- The platform of a small sliding carriage: it carries the user's tool and rests on the rail.
- Datum: the carriage's centre, x across the rail.
- Rail: 40 mm wide with taped edges, directly below. Side guides fill the space from x = 20.5 outward on both sides.
- Four M4 screws with 8 mm heads at x = ±30, y = ±17.5 hold all layers together and must locate them.
- A flat area of 45 x 45 mm must stay clear between the heads.
- Room: 80 mm across the rail.
- Load: 0.5 kg centred, and 15 N along the rail at the top face. The drive line pulls 28 mm to one side and 22 below. Friction on the rail is about 0.12, and the drag that these two levers cause should take no more than a quarter of the pull.
- Dry rooms, 20 off yearly.

Length along the rail decides how freely the carriage runs. The line's levers, 28 and 22 mm, press the guide's ends against the rail, and the share of the pull lost is 2 x 0.12 x 50/length. At 50 mm that is 24%, just within the limit.

Across the rail the plate is 70 mm, which leaves 5 mm of wood from each screw's centre to the edge and stays inside the 80. Between the heads 52 x 50 mm is free for the tool.

The piece is 6 mm plywood with a laser-cut outline. It rests on the rail, so half a kilogram hardly bends it. The four holes are drilled to 4.1 mm, because the screws act as dowels for the layers below.

There are no holes for tools: each user's differ. Screws driven into it must stay shorter than 6 mm, or they would score the rail.

CAD program (OpenSCAD, mm):

```openscad
// Carriage top.

$fn = 96;

PLY = 6;
M4_CLOSE = 4.1;
CARRIAGE_WIDTH = 70;
CARRIAGE_LENGTH = 50;
SCREWS_ACROSS = 60;
SCREWS_ALONG = 35;

linear_extrude(height = PLY)
    difference() {
        square([CARRIAGE_WIDTH, CARRIAGE_LENGTH], center = true);
        for (x = [-1, 1] * SCREWS_ACROSS / 2, y = [-1, 1] * SCREWS_ALONG / 2)
            translate([x, y])
                circle(d = M4_CLOSE);
    }
```
